- Lower end of a small vacuum tank in a glass lifter. The tank holds the pane if the pump stops, so it must not leak.
- Datum: centre of the tank's lower end.
- Tank wall: steel tube, 60.3 mm outside, 2 mm wall. This part goes inside it and is welded all round.
- A check valve screws in from below, on the centre line: G1/4, thread 7 mm long, sealed with thread sealant.
- Pressure: 0.7 bar below atmosphere.
- 200 a year.

Vacuum barely loads this disc. At 0.07 MPa even a 3 mm plate would see under 10 MPa. The valve's thread sets the thickness: 7 mm of G1/4 needs a full-depth hole, so I use 8 mm plate, in which about five turns engage. That saves a separate welded boss and the second leak path round it.

S235 welds readily to the tube. The disc is 56.0 mm across in a 56.3 mm bore, so it drops in by hand and leaves a gap of 0.15 mm that the weld closes easily.

The laser cuts only the rim. The centre hole is drilled to 11.8 mm and tapped, because a drilled wall gives a cleaner thread than a laser-cut one, and here the thread has to seal.

The part in OpenSCAD (millimetres):

```openscad
// Tank bottom.

$fn = 96;

G14 = [13.16, 1.337, 11.8];
TANK_D = 60.3;
TANK_WALL = 2;
TANK_CAP = 8;
TANK_CAP_D = TANK_D - 2 * TANK_WALL - 0.3;
eps = 0.01;

difference() {
    cylinder(d = TANK_CAP_D, h = TANK_CAP);
    translate([0, 0, -eps])
        cylinder(d = G14[0], h = TANK_CAP + 2 * eps);
}
```
